Four of these hang a battery and payload tray under a drone's hub, one at each corner; a single design must serve all four.

Datum: the hub's flat underside is z = 0; x outward from the craft's middle; y = 0 is one face of the upright part.

- Hub: two M3 screws at x = 92.5 and 103.5, y = 15.
- A 12 mm tube runs along y at x = 98, z = −72, and is glued in.
- The tray's beam is held by one M3 screw along y at x = 92, z = −124. It may lie against either face.
- Load on each: 12 N down. When the craft stops hard, the front pair also take 15 N each along y at the beam screw.
- As light as the load allows; 120 a year, outdoors.

One screw face is level and the others upright, so a single bend in 3 mm sheet does the job, with no joint. I use 5052-H32, which takes the 3 mm inside radius without cracking. With one flat web and through holes, the same piece turns round to fit every corner.

The web is 22 mm wide at the top and tapers towards the beam screw. Two windows lighten it. The weakest place is the top of the upper window, where two 4 mm strips remain: 15 N × 110 mm over a 12 mm³ section modulus is about 140 MPa, under the alloy's yield of some 190. The glued tubes tie front and rear pairs together, which lowers it.

The flange is 21 mm long, which leaves 4.3 mm of metal beyond the screw holes. The tube hole is 12.3 mm, which leaves a gap for glue. The blank is laser-cut, bent, then anodised.

The part in build123d (millimetres):

```python
"""Hanger. Its web stands on y = 0, and its flange lies under the hub toward +y."""

from build123d import *

CLEAR = {2: 2.2, 2.5: 2.9, 3: 3.4, 4: 4.5}
HANGER_T = 3
HANGER_IN = 87
HANGER_OUT = 109
HANGER_LOW = -129
HANGER_TOE = 97
BEND_R, FLANGE_L, FLANGE_HOLE_Y, FLANGE_HOLE_X = 3, 21, 15, (92.5, 103.5)
HANGER_WINDOWS = [[(91, -14), (105, -14), (105, -40), (101, -63), (91, -63)], [(91, -82), (103.5, -82), (91, -116)]]
RAIL_X = 98
RAIL_Z = -72
RAIL_D = 12
GLUE_GAP = 0.3
TOE_SCREW = (92, -124)
DOWN = (Align.CENTER, Align.CENTER, Align.MAX)


def drilled(places, d, depth):
    with Locations(*places):
        Cylinder(d / 2, depth, align=DOWN, mode=Mode.SUBTRACT)


def rounded(points, radius):
    with BuildSketch() as shape:
        Polygon(*points, align=None)
        fillet(shape.vertices(), radius)
    return shape.sketch


def hanger_face(top):
    with BuildSketch() as face:
        Polygon((HANGER_IN, top), (HANGER_IN, HANGER_LOW), (HANGER_TOE - 1, HANGER_LOW), (HANGER_TOE, TOE_SCREW[1] + 4), (HANGER_OUT, RAIL_Z - 2), (HANGER_OUT, top), align=None)
        fillet(face.vertices().group_by(Axis.Y)[0], 2)
        for window in HANGER_WINDOWS:
            add(rounded(window, 1.5), mode=Mode.SUBTRACT)
        with Locations((RAIL_X, RAIL_Z)):
            Circle((RAIL_D + GLUE_GAP) / 2, mode=Mode.SUBTRACT)
        with Locations(TOE_SCREW):
            Circle(CLEAR[3] / 2, mode=Mode.SUBTRACT)
    return face.sketch


knee = BEND_R + HANGER_T
with BuildPart() as hanger:
    extrude(Plane.XZ * hanger_face(-knee), -HANGER_T)
    with BuildSketch(Plane.YZ.offset(HANGER_IN)):
        with BuildLine():
            Polyline((knee, 0), (FLANGE_L, 0), (FLANGE_L, -HANGER_T), (knee, -HANGER_T))
            CenterArc((knee, -knee), BEND_R, 90, 90)
            Line((HANGER_T, -knee), (0, -knee))
            CenterArc((knee, -knee), knee, 90, 90)
        make_face()
    extrude(amount=HANGER_OUT - HANGER_IN)
    drilled([Pos(x, FLANGE_HOLE_Y, 0) for x in FLANGE_HOLE_X], CLEAR[3], HANGER_T)

result = hanger.part
```
